Design the coupling between a bucket's carrier and the shaft that turns it. Take the carrier's top face as datum.

The carrier's top is steel plate, 2.28 mm thick and 35 x 40 mm, with a 12.2 mm hole on the shaft's axis. You may tap holes elsewhere in it. The shaft is 7.96 mm in diameter and comes down to 0.5 mm above the plate. It has a 3.1 mm cross hole at 4.25 mm. The motor's fixed neck, 12 mm in diameter, ends 12.3 mm above the plate, and its 40 mm housing starts at 17 mm. Hoses wind through the space around.

The joint passes 1.36 N m, with jolts to 3.1 N m, and hangs about 13 N. The owner must be able to part shaft and carrier with a hexagon key. Outdoors, wet. 300 a year.

Torque goes from the shaft through a cross screw and from the collar through a ring of bolts, so the collar needs width at the plate and length on the shaft. I turn it from aluminium 6061-T6 and anodise it.

The flange is 32.5 mm across and 8.5 mm high, inside the plate's 35 mm. A 12 mm hub rises to 12 mm, 0.3 mm below the fixed neck, and gives the shaft 11.5 mm of bore. A 12 mm pilot, 1.5 mm long, centres the collar in the plate.

Four M2 bolts on a 26.6 mm circle share a 3.1 N m jolt at 58 N each. The M3 cross screw sits on a flat in a 6.5 mm counterbore, so its head stays inside the rim. It passes the shaft and threads into the far side. In a jolt it carries about 390 N at each side of the shaft. Undoing that one screw parts shaft and carrier.

CAD program (build123d, mm):

```python
"""Collar."""

from math import cos, radians, sin
from build123d import *

LEAD = 0.3  # lead-in chamfers
CLEARANCE = {1.6: 1.8, 2: 2.2, 3: 3.2}  # holes for screws, ISO 273
TAP_DRILL = {1.6: 1.25, 2: 1.6, 3: 2.5, 4: 3.3}
TAP_LEAD = 1.5  # a blind hole is drilled so much deeper than its thread
COLLAR_D = 32.5
COLLAR_H = 8.5
HUB_D = 12
COLLAR_HUB_H = 3.5
COLLAR_PILOT_H = 1.5
COLLAR_BOLT_R, COLLAR_BOLTS, CROSS_SEAT, CROSS_SEAT_D, CROSS_HOLE_D, CROSS_TAP_END = 13.3, 4, 11.5, 6.5, 3.1, 9.5  # the bolts' ends stand inside the carrier
SPINDLE_D = 8
ON_FLOOR = (Align.CENTER, Align.CENTER, Align.MIN)


def polar(r, angle, centre=(0, 0)):
    return (centre[0] + r * cos(radians(angle)), centre[1] + r * sin(radians(angle)))


def half_section(*points):
    """The sketch of a turned piece, from (diameter, z) corners."""
    with BuildSketch(Plane.XZ) as section:
        with BuildLine():
            Polyline(*[(d / 2, z) for d, z in points], close=True)
        make_face()
    return section.sketch


def bore_lead(d, low, high):
    """The corners of a through bore with a lead-in at both ends, from the top down."""
    return [(d + 2 * LEAD, high), (d, high - LEAD), (d, low + LEAD), (d + 2 * LEAD, low)]


def collar_bolts():
    return [polar(COLLAR_BOLT_R, (k + 0.5) * 360 / COLLAR_BOLTS) for k in range(COLLAR_BOLTS)]


hub = COLLAR_H + COLLAR_HUB_H
with BuildPart() as collar:
    revolve(half_section((HUB_D - 2 * LEAD, -COLLAR_PILOT_H), (HUB_D, LEAD - COLLAR_PILOT_H), (HUB_D, 0), (COLLAR_D - 2 * LEAD, 0), (COLLAR_D, LEAD),
                         (COLLAR_D, COLLAR_H - LEAD), (COLLAR_D - 2 * LEAD, COLLAR_H), (HUB_D, COLLAR_H), (HUB_D, hub - LEAD), (HUB_D - 2 * LEAD, hub),
                         *bore_lead(SPINDLE_D, -COLLAR_PILOT_H, hub)), Axis.Z)
    with Locations(*collar_bolts()):
        Hole(CLEARANCE[2] / 2)
    with Locations(Plane((0, CROSS_SEAT, COLLAR_H / 2), z_dir=(0, 1, 0))):  # the cross screw, M3 in the far side
        Cylinder(CROSS_SEAT_D / 2, COLLAR_D / 2, align=ON_FLOOR, mode=Mode.SUBTRACT)
        Hole(CROSS_HOLE_D / 2, CROSS_SEAT)
        Hole(3 / 2, CROSS_SEAT + CROSS_TAP_END)
        Hole(TAP_DRILL[3] / 2, CROSS_SEAT + CROSS_TAP_END + TAP_LEAD)

result = collar.part
```
